The middle link of a robot's wrist joins the roll reducer behind it to the bend reducer at its side. From the point where both axes cross, in mm:

- Roll reducer: face 170 behind, recess 80 wide and 5 deep, twelve M8 screws on a 114 circle, one 6 mm pin.
- Bend reducer: face 55 to one side, pilot 70 wide and 4 long, twelve M8 on an 86 circle, one 6 mm pin.
- Opposite: a bearing stub with face at 48, pilot 36, six M5 on a 46 circle.
- Drive shafts enter from behind on two bearings 45 × 68 × 12, the front one ending 50 behind. Inside, 30-tooth module 2 mitre gears turn in grease, which must be changeable.
- A fork swings ±125° round the body, 65 from the bend axis. At full bend its corner passes 53 from the roll axis, 127 behind.
- Peak bending moment 1,000 N m. Low weight matters. 300 a year.

It is a cross of two tubes: a barrel on the bend axis and a neck on the roll axis. I cast it in A356 in sand, with a core for the gear room, and machine the seats. Aluminium because it hangs at the end of the arm.

The neck bore is 68 mm as far as a shoulder 50 mm behind the centre, so both bearings go in from behind and share one seat. Outside, the neck grows from 91 to 102 mm, and at 51 mm radius it just clears the fork's corner. At its thin end 1,000 N m gives 1,000,000/50,900 = 20 MPa, modest for this alloy. It ends in a 152 mm flange with an 80 mm spigot.

The barrel is 116 mm across, inside the fork's sweep. One end has the 70 mm pilot bore and M8 threads, the other closes down to 36 mm for the stub. Threaded bosses above and below let grease in and out. The cast faces of barrel and flange have 1° of draft.

The model, in FreeCAD:

```python
"""Wrist body."""

import math

import FreeCAD as App
import Part
from FreeCAD import Vector

FOREARM_LENGTH = 1030
STOCK = 3  # on the machined faces of castings
SEAT_FIT = 0.01  # every ball bearing is C3 and is pressed on one ring only: k5 on the shaft, and it slides in H6
DOWEL = {6: (4, 12)}  # diamond pins, by their heads: shank, length
DRAFT, PRINT = 1, 25  # a core runs on so far out of its casting
SLOPE = math.tan(math.radians(DRAFT))
PITCH = {5: 0.8, 8: 1.25}
TAP_DRILL = {5: 4.2, 8: 6.8, 10: 8.5}
DRILL_POINT, JIG_DRILL_POINT, REAM_STOCK = 140, 118, 0.3
LEAD_ANGLE, LEAD, LONG_LEAD = 30, 1, 2.5  # lead-ins of the castings' seats; the long one eases an O-ring or a heavy reducer in
ZERO_PIN, ZERO_GAUGE = 6, 5  # each axis is mastered by a pin through two reamed holes, or by a gauge whose two pins enter them side by side
BEARING = {"6909": (45, 68, 12)}
J4_OUTPUT_X = 860
J4_OUTPUT_CIRCLE = 114
NECK_X, NECK_FLANGE_D, NECK_SPIGOT, NECK_BEARING_X = J4_OUTPUT_X - FOREARM_LENGTH, 152, 80, -62
BARREL_D, BARREL_Y0, BARREL_Y1, BARREL_BORE = 116, -55, 48, 70
J5_OUTPUT_CIRCLE = 86
TRUNNION_SPIGOT = 36
TRUNNION_CIRCLE = 46
X, Y, Z = Vector(1, 0, 0), Vector(0, 1, 0), Vector(0, 0, 1)
AXES = {"x": (X, Y), "y": (Y, X), "z": (Z, X)}  # along the axis, and square to it


def spigot(d):
    """A pilot's clearance comes off the shaft, and grows with its size."""
    return round(0.9995 * d - 0.02, 2)


def housing(bearing):
    return BEARING[bearing][1] + SEAT_FIT


def point(axis, station, u=0.0, v=0.0):
    """A place on the plane square to an axis. Its coordinates are the other two, in the order x, y, z."""
    return Vector(station, u, v) if axis == "x" else Vector(u, station, v)


def polar(r, angle):
    return r * math.cos(math.radians(angle)), r * math.sin(math.radians(angle))


def outline(corners):
    """A closed wire through corners (point, radius)."""
    stops = []
    for k, (p, r) in enumerate(corners):
        if not r:
            stops.append((p, None, p))
            continue
        before = (corners[k - 1][0] - p).normalize()
        after = (corners[(k + 1) % len(corners)][0] - p).normalize()
        half = before.getAngle(after) / 2
        start, end = p + before * (r / math.tan(half)), p + after * (r / math.tan(half))
        middle = p + (before + after).normalize() * (r / math.sin(half) - r)
        stops.append((start, Part.Arc(start, middle, end).toShape(), end))
    edges = []
    for k, (start, arc, end) in enumerate(stops):
        edges.append(Part.makeLine(stops[k - 1][2], start))
        if arc:
            edges.append(arc)
    return Part.Wire(edges)


def turned(axis, profile):
    """Revolves a closed profile of (diameter, station) or (diameter, station, radius) about an axis."""
    way, out = AXES[axis]
    corners = [(out * (d / 2) + way * s, r[0] if r else 0) for d, s, *r in profile]
    return Part.Face(outline(corners)).revolve(Vector(0, 0, 0), way, 360)


def disc(axis, start, end, d, edge=0):
    """A cast round on a level axis. Both faces are drafted from the parting z = 0, and the rim at its end is rounded by edge."""
    way, side = AXES[axis]
    lean = d * SLOPE
    solid = turned(axis, [(0, start - 0.5), (d, start - 0.5), (d, end + 0.5, edge), (0, end + 0.5)])
    corners = [(start, 0), (start + lean, d), (end - lean, d), (end, 0), (end - lean, -d), (start + lean, -d)]
    points = [way * s + Z * z - side * d for s, z in corners]
    wedge = Part.Face(Part.makePolygon(points + points[:1])).extrude(side * (2 * d))
    return solid.common(wedge)


def port_pad(side):
    """A drafted block on the rim of the neck's flange, from the parting up or down."""
    wires = []
    for height in (0, 15):
        inset = height * math.tan(math.radians(2 * DRAFT))
        x0, x1, y0, y1 = NECK_X + 2 + inset, -148 - inset, -82 + inset, -70 - inset
        z, r = side * height, 1.5 - inset
        wires.append(outline([(Vector(x0, y0, z), r), (Vector(x1, y0, z), r), (Vector(x1, y1, z), 0), (Vector(x0, y1, z), 0)]))
    return Part.makeLoft(wires, True, True)


def port_boss(side):
    end = BARREL_D / 2 + 3
    tip = 25 - 2 * (end - 40) * math.tan(math.radians(2 * DRAFT))
    return turned("z", [(0, side * 40), (25, side * 40), (tip, side * end, 1.5), (0, side * end)])


def ring(axis, station, d, count, first=0.0):
    return [point(axis, station, *polar(d / 2, first + 360 * k / count)) for k in range(count)]


def holes(places, way, d, depth, thread=0, through=False, reamed=False):
    """Cutters for holes at places on a face; way points out of the face, and thread is its length."""
    core = TAP_DRILL[d] if thread else d
    line = [(d, 1)]
    if thread:
        line += [(d, -thread), (core, -thread)]
    end, angle = depth + through, DRILL_POINT
    if reamed:
        line.append((core, -end))
        core, angle = core - REAM_STOCK, JIG_DRILL_POINT
    tip = 0 if through else core / 2 / math.tan(math.radians(angle / 2))
    line += [(core, -end), (0, -end - tip), (0, 1)]
    cutter = turned("z", line)
    turn = App.Rotation(Z, way)
    return [cutter.transformed(App.Placement(p, turn).toMatrix()) for p in places]


def tapped(places, way, size, length):
    return holes(places, way, size, length + 3 * PITCH[size], length)


def dowel(axis, station, circle_d, angle, way, d):
    """The hole of a diamond pin that clocks a joint on its pilot. Its shank is pressed in, up to the shoulder."""
    shank, length = DOWEL[d]
    return holes([point(axis, station, *polar(circle_d / 2, angle))], way, shank, length / 2 + 1, reamed=True)


def mouth(d, lead):
    return d + 2 * lead * math.tan(math.radians(LEAD_ANGLE))


NECK_HOLES = tapped(ring("x", NECK_X, J4_OUTPUT_CIRCLE, 12, 15), -X, 8, 16)
J5_OUTPUT_HOLES = tapped(ring("y", BARREL_Y0, J5_OUTPUT_CIRCLE, 12, 15), -Y, 8, 17)
TRUNNION_HOLES = tapped(ring("y", BARREL_Y1, TRUNNION_CIRCLE, 6, 30), Y, 5, 10)
WRIST_PORTS = [cutter for side in (Z, -Z) for cutter in holes([side * (BARREL_D / 2 + 3)], side, 10, 28, 14, True)]  # grease in and out
J4_OUTPUT_DOWEL = dowel("x", NECK_X, J4_OUTPUT_CIRCLE, 0, -X, 6)
J5_OUTPUT_DOWEL = dowel("y", BARREL_Y0, J5_OUTPUT_CIRCLE, 0, -Y, 6)
J5_ZERO = (-47, 0)
BODY_ZERO_HOLES = (holes([point("x", NECK_X + 12, *polar(NECK_FLANGE_D / 2, 30))], point("x", 0, *polar(1, 30)), ZERO_GAUGE, 8, reamed=True)
                   + holes([point("y", BARREL_Y1 - 1, *J5_ZERO)], Y, ZERO_PIN, 7, reamed=True))
NECK_CORE, NECK_BORE, NECK_BORE_X = 60, 65, -24  # bored on past the tips of the bend pinion


def body_outside():
    pieces = [
        disc("y", 0, BARREL_Y1 + STOCK, 76),
        disc("x", NECK_X - 4 - STOCK, -150, NECK_SPIGOT + 2 * STOCK),
        disc("x", NECK_X - STOCK, -145, NECK_FLANGE_D, 3),
        turned("x", [(0, -148), (124, -148), (124, -146.5), (108, -146.5, 5), (102, -128, 30), (91, -80, 60), (91, -20), (0, -20)]),
    ]
    for side in (1, -1):
        pieces += [port_pad(side), port_boss(side)]
    outside = disc("y", BARREL_Y0 - STOCK, BARREL_Y1 - 0.5, BARREL_D, 8)
    for piece in pieces:
        outside = outside.fuse(piece).removeSplitter()
    return outside


def body_room():
    return turned("y", [(0, -50), (BARREL_BORE - 4, -50), (BARREL_BORE - 4, -48), (BARREL_BORE, -36), (BARREL_BORE, 30, 5), (0, 30)])


def neck_core():
    """The neck's core, without its flanks: they lie within the room and the neck's bore."""
    core = disc("x", NECK_X - 2 * PRINT, -20, NECK_CORE)
    return core.common(Part.makeBox(240, 50, 80, Vector(-230, -25, -40)))


def neck_end():
    """All that is turned away at the neck: around the spigot, and out of the bearing's seat and the bore."""
    end, shoulder = NECK_X - 4, NECK_BEARING_X + BEARING["6909"][2]
    pilot, seat = spigot(NECK_SPIGOT), housing("6909")
    return turned("x", [
        (0, -190), (170, -190), (170, NECK_X),
        (pilot, NECK_X), (pilot, end + 0.5), (pilot - 1, end),
        (mouth(seat, LONG_LEAD), end), (seat, end + LONG_LEAD), (seat, shoulder),
        (NECK_BORE + 1, shoulder), (NECK_BORE, shoulder + 0.5), (NECK_BORE, NECK_BORE_X), (0, NECK_BORE_X),
    ])


def body_near():
    top = BARREL_Y0 - STOCK - 1
    return turned("y", [
        (0, top), (BARREL_D + 2, top), (BARREL_D + 2, BARREL_Y0),
        (mouth(BARREL_BORE, LEAD), BARREL_Y0), (BARREL_BORE, BARREL_Y0 + LEAD), (BARREL_BORE, BARREL_Y0 + 6), (0, BARREL_Y0 + 6),
    ])


def body_far():
    top = BARREL_Y1 + STOCK + 1
    return turned("y", [
        (0, top), (80, top), (80, BARREL_Y1),
        (mouth(TRUNNION_SPIGOT, LEAD), BARREL_Y1), (TRUNNION_SPIGOT, BARREL_Y1 - LEAD), (TRUNNION_SPIGOT, 29), (0, 29),
    ])


body = body_outside()
for cutter in (body_room(), neck_core(), neck_end(), body_near(), body_far()):
    body = body.cut(cutter)
body = body.cut(NECK_HOLES + J5_OUTPUT_HOLES + TRUNNION_HOLES + WRIST_PORTS + J4_OUTPUT_DOWEL + J5_OUTPUT_DOWEL + BODY_ZERO_HOLES)

result = body.removeSplitter()
Part.show(result)
```
